Design the long, U-shaped part of a split measuring transformer's core. Its 80 secondary turns see 0.68 V at 50 Hz, and flux density should stay under 0.3 T. Distances run from the plane of the two pole faces, where a matching short core is pressed on with 30 N; any air gap there spoils the accuracy. Two coil formers slide on from that end. Their bores are 12.8 x 18.8 mm, 77 mm apart between axes, and they reach from 0.6 to 86.3 mm. Case ribs support the back at 105.5 mm, and the wall of the busbar's tunnel ends at 92.5 mm. At one outer corner stands a terminal support, rounded to 4.2 mm about a point 102.9 mm from the pole plane and 44.2 mm from the centreline. The yearly need is 20,000.

Flux should follow the steel's grain all the way round, so I wind 0.27 mm grain-oriented strip into a ring, anneal and bond it, and cut off the short part. Both cut faces are ground and lapped, and the two parts stay a pair. Stacked L or U sheets would put flux across the grain along part of the path.

The section is 12 x 18 mm, which leaves 0.4 mm of play on every side in the formers. Peak flux density is 0.68 / (4.44 x 50 x 80 x 216e-6) = 0.18 T.

The inner corner radius is 5 mm and the outer therefore 17. The legs are straight for 88.5 mm, just past the formers' ends, and the outer corner clears the terminal support by 0.8 mm. With a 3 mm inner radius it would touch.

The part in build123d (millimetres):

```python
"""U core.

The pole faces lie at y = 120.5 and the back at y = 15: the brief's distances run from y = 120.5 toward -y.
The legs stand at z = 38.5 and z = -38.5.
"""

from build123d import *

CORE_BUILD = 12
CORE_W = 18
CORE_R = 5
CORE_Y0, CUT_Y, CORE_Y1, LEG_Z = 15, 120.5, 138.5, 38.5
CUT = Mode.SUBTRACT
keep = Keep.BOTTOM
at = CUT_Y

with BuildPart() as core:
    with BuildSketch(Plane.YZ):
        with Locations(((CORE_Y0 + CORE_Y1) / 2, 0)):
            RectangleRounded(CORE_Y1 - CORE_Y0, 2 * LEG_Z + CORE_BUILD, CORE_R + CORE_BUILD)
            RectangleRounded(CORE_Y1 - CORE_Y0 - 2 * CORE_BUILD, 2 * LEG_Z - CORE_BUILD, CORE_R, mode=CUT)
    extrude(amount=CORE_W / 2, both=True)
    split(bisect_by=Plane.ZX.offset(at), keep=keep)

result = core.part
```
